Fuel for a carburetor's large barrels is metered by a rod that rises in a 3.4 mm orifice as the air valves open. It hangs from a plate 1.2 mm thick with an open fork 3.6 mm wide, and below that plate's upper face it passes a 3.5 mm hole in the lid at 25 to 29 mm and the orifice at 62.2 to 65.9 mm. A screwdriver slot 1.5 mm wide cuts across the orifice's rim, down to 63.4 mm. The plate lifts by 5.7 mm, over which the free area should grow from about 1 mm² to more than 5 mm², and the rod must never leave the orifice. It works in petrol; two go into each carburetor, 600,000 a year.

The rod is slender, with a head at one end and steps at the other, so I cold-head it from brass C260 wire and then turn the tip, with the rod held in a collet close behind the taper. The die can't form the tip: from 3.2 to 1.6 mm the section falls by 75%, and a free wire pushed into a die bears only about 30% at a time. Brass bears petrol and slides well in the orifice.

The body is 3.2 mm across. From 64 mm below the head it tapers to 2.6 mm at 67 mm, then to a 1.6 mm tip. Fuel also enters by the slot, so the ring at the slot's floor does the metering. At full lift the floor sees the 1.6 mm tip, and the ring is 7.1 mm². At rest it sees the full body, and the ring is 1.0 mm². That is why the taper starts 0.6 mm below the floor: if it started at 63 mm, the floor would see a 3.14 mm section at rest, and the ring would be 1.3 mm², a third more than the 1 mm² asked for.

The rod is 72 mm long under its head. Lifted by 5.7 mm it still reaches 66.3 mm down, past the orifice's lower edge, so it can't miss the hole on its way back.

The head is 5.2 mm across and 1.2 mm thick and rests on both sides of the fork. The rod hangs loose there and centres itself.

The model, in FreeCAD:

```python
"""Secondary rod."""

import FreeCAD as App
import Part
from FreeCAD import Vector

ROD_HEAD = 1.2
# At rest the full body reaches past the floor of the orifice's slot, at z = -63.4.
SECONDARY_ROD = [(0, -72), (0.8, -72), (0.8, -68.5), (1.3, -67), (1.6, -64), (1.6, 0), (2.6, 0), (2.6, ROD_HEAD), (0, ROD_HEAD)]

# A closed profile of (r, z), revolved about the upright axis.
points = [Vector(r, 0, z) for r, z in SECONDARY_ROD]
profile = Part.Face(Part.makePolygon(points + points[:1]))
result = profile.revolve(Vector(0, 0, 0), Vector(0, 0, 1), 360)
Part.show(result)
```
